One end of a double-acting cylinder on a scrap grab has to be closed round its rod. The piece guides the rod, holds the oil in and keeps grit out. Depths are from the barrel's end face, inward.

- Barrel: Ø88.9 outside; thread M80 × 2 from 0 to 22, with a relief to 26; honed bore Ø75 from 30 down.
- Oil port: Ø10 through the wall, centred at 48. It must stay open at full stroke.
- Piston: comes up to 58.4 at full stroke.
- Rod: Ø45, chromed. When it is drawn in, the eye on its end stops 15 mm outside the barrel.
- Pressure: 250 bar on the rod's side, which pushes the piece out with 71 kN.
- The seals are replaced in the field, so it must unscrew without a press.
- 600 a year.

Guiding and sealing depend on one thing: bore, grooves and thread must run true to each other. So the gland is turned from ductile iron bar with all of them in one chucking. The iron also runs kindly beside the rod if the guide wears.

It reaches 55 mm into the barrel, 3.4 short of the piston. The inner 14 mm are only Ø65, which leaves a 5 mm ring of space in front of the port. Behind that, a Ø74.92 land carries an O-ring with a back-up ring on the side away from the oil.

The M80 × 2 thread engages over about 18 mm; 71 kN shears it at some 32 MPa. A Ø88.9 collar, 10 mm thick, tightens on the barrel's end and stays 5 mm clear of the eye.

Inside, from the oil outward, come a guide band 9.7 wide, a rod seal 8 wide and a wiper. Two Ø6 holes in the face take a pin spanner.

CAD program (CadQuery, mm):

```python
"""Gland. z runs outward along the rod, from the pin at the cylinder's other end; the barrel's end face is at z = 406, so a depth in the brief is 406 - z."""

from math import radians, tan
import cadquery as cq

PILOT_PLAY = 0.08
BORE, ROD_D, BARREL_D = 75, 45, 88.9  # bore and rod
BARREL_END = 406
GLAND_END = 416
GLAND_Z = 351
GLAND_THREAD = (80, 2)
GUIDE_T, GUIDE_W, BACK_UP_W = 1.5, 9.7, 1.4

THREAD_Z = BARREL_END - 26
WIPER_OPENING = ROD_D + 5.5
ROD_GUIDE, ROD_SEAL, ROD_WIPER = (ROD_D + 2 * GUIDE_T, GLAND_Z + 18, GLAND_Z + 18 + GUIDE_W), (ROD_D + 10, GLAND_END - 26, GLAND_END - 18), (ROD_D + 8, GLAND_END - 7, GLAND_END - 2)  # ISO 5597, ISO 6195 A
GLAND_O_RING, GLAND_RELIEF = (BORE - 5.6, GLAND_Z + 17, GLAND_Z + 21.8), (GLAND_THREAD[0] - 3, BARREL_END - 4, BARREL_END)
BACK_UP = (GLAND_O_RING[0], GLAND_O_RING[2], GLAND_O_RING[2] + BACK_UP_W)
GLAND_GROOVE = (*GLAND_O_RING[:2], BACK_UP[2])
PIN_D, PIN_DEPTH, PIN_Y = 6, 6, 34


def cylinder(d, z0, z1):
    """A round of diameter d on the rod's axis, from z0 to z1."""
    return cq.Workplane("XY", origin=(0, 0, z0)).circle(d / 2).extrude(z1 - z0)


# outside steps, with a chamfer on every corner that stands out
nose = cylinder(BORE - 10, GLAND_Z, GLAND_Z + 14).faces("<Z").edges().chamfer(1)
pilot = cylinder(BORE - PILOT_PLAY, GLAND_Z + 14, THREAD_Z + 3).faces("<Z").edges().chamfer(1)
thread = cylinder(GLAND_THREAD[0], THREAD_Z + 3, BARREL_END).faces("<Z").edges().chamfer(1)
flange = cylinder(BARREL_D, BARREL_END, GLAND_END).edges("%CIRCLE").chamfer(1)
part = nose.union(pilot).union(thread).union(flange)

# bore for the rod, wider at the wiper's opening
part = part.cut(cylinder(ROD_D + 0.3, GLAND_Z, GLAND_END))
part = part.cut(cylinder(WIPER_OPENING, ROD_WIPER[2] - 1, GLAND_END))
part = part.faces("<Z").edges(cq.selectors.RadiusNthSelector(0)).chamfer(0.5)
part = part.faces(">Z").edges(cq.selectors.RadiusNthSelector(0)).chamfer(0.5)

# grooves (root diameter, from, to)
for root, z0, z1 in (GLAND_GROOVE, GLAND_RELIEF):
    part = part.cut(cq.Workplane("XY", origin=(0, 0, z0)).circle(BARREL_D / 2).circle(root / 2).extrude(z1 - z0))
for groove in (ROD_GUIDE, ROD_SEAL, ROD_WIPER):
    part = part.cut(cylinder(*groove))

# pin holes, with the point of a 118 degree drill
drill = (
    cq.Workplane("XZ", origin=(0, 0, GLAND_END))
    .polyline([(0, 2), (PIN_D / 2, 2), (PIN_D / 2, -PIN_DEPTH), (0, -PIN_DEPTH - PIN_D / 2 / tan(radians(59)))])
    .close()
    .revolve(360, (0, 0, 0), (0, 1, 0))
)
for y in (PIN_Y, -PIN_Y):
    part = part.cut(drill.translate((0, y, 0)))

result = part
```
